On our slab lifter each suction pad slides along an arm, so that the operator can set it to the slab without tools. Design that arm.

It starts at the flat face of a 75 mm square post, to which it is fixed for good; measure from that face. The pad's carrier has a 51 mm square window that runs on the arm. Fully out, the pad's centre stands 479.5 mm away. It must come in by at least 330 mm in even steps, and cannot come closer than 68 mm. A sprung pin of 9.9 mm drops in from above to lock it. A screw with a 13 mm head must stop the carrier, 75 mm long, just beyond the outermost setting. The pad itself ends at 639 mm, and the arm may not pass it. A plastic cap plugs the arm's outer end, 10 mm deep.

Loads are 2.45 kN down at the pad with the slab flat, and up to 2.45 kN along the arm on one pin with it upright. It gets wet and gritty. Four per lifter, 1,200 a year.

Square tube of 50 x 50 x 6 mm fills the carrier's window with 0.5 mm to spare on each side and keeps the pad from turning. Bending is greatest at the weld: 2,453 N × 480 mm / 12,960 mm³ = 91 N/mm². S355 takes that with room for the proof load and can be welded.

Four 11 mm holes lock the pad, at 479.5 mm and then every 111 mm inward. Three steps give 333 mm; a fourth would need 444 mm, and only 411 are free. The holes go through the top wall only. The innermost is 146 mm from the post, where bending has already dropped. The 6 mm wall bears the pin with 2,453 N / (9.9 × 6 mm²) = 41 N/mm².

The M8 thread for the stop screw is in a side wall, 45 mm beyond the outermost hole. The carrier then meets the screw's head after 1 mm of overrun. The tube is 545 mm long, sawn square, and drilled and tapped in a jig.

An 8 mm hole through the bottom wall, 525 mm from the post, drains the arm. Water enters by the four holes in the top wall, and the post closes one end and the cap the other; without the drain, up to 0.77 litres would stay inside. The hole is 3 mm clear of the carrier at its stop, 6 mm clear of the cap, and beyond the load.

The part in OpenSCAD (millimetres):

```openscad
// Cross arm. It is drawn standing: z = 0 is the post's face, z runs outward,
// and the top wall faces +y. PAD_Y is measured from the post's middle.

$fn = 96;

TUBE = 50;
TUBE_R = 7;
TUBE_WALL = 6;
ARM_LENGTH = 545;
PAD_Y = 517;
ARM_PITCH = 111;
ARM_HOLES = 4;
INDEX_D = 11;
END_STOP = 45;
DRAIN_D = 8;
DRAIN_AT = 525;  // from the post's face
POST = 75;

RIGHT = [0, 90, 0];
BACK = [-90, 0, 0];
FRONT = [90, 0, 0];


// A hole from start, along the z axis turned by way.
module drill(d, start, way, depth) {
    translate(start)
        rotate(way)
            cylinder(d = d, h = depth);
}

module rounded_square(size, r) {
    offset(r = r)
        square(size - 2 * r, center = true);
}

module square_tube(size, wall, r, length) {
    linear_extrude(length)
        difference() {
            rounded_square(size, r);
            rounded_square(size - 2 * wall, r - wall);
        }
}


difference() {
    square_tube(TUBE, TUBE_WALL, TUBE_R, ARM_LENGTH);

    // The holes start on the tube's axis and open one wall only.
    drill(8, [0, 0, PAD_Y - POST / 2 + END_STOP], RIGHT, TUBE);
    for (k = [0 : ARM_HOLES - 1])
        drill(INDEX_D, [0, 0, PAD_Y - POST / 2 - k * ARM_PITCH], BACK, TUBE);
    drill(DRAIN_D, [0, 0, DRAIN_AT], FRONT, TUBE);
}
```
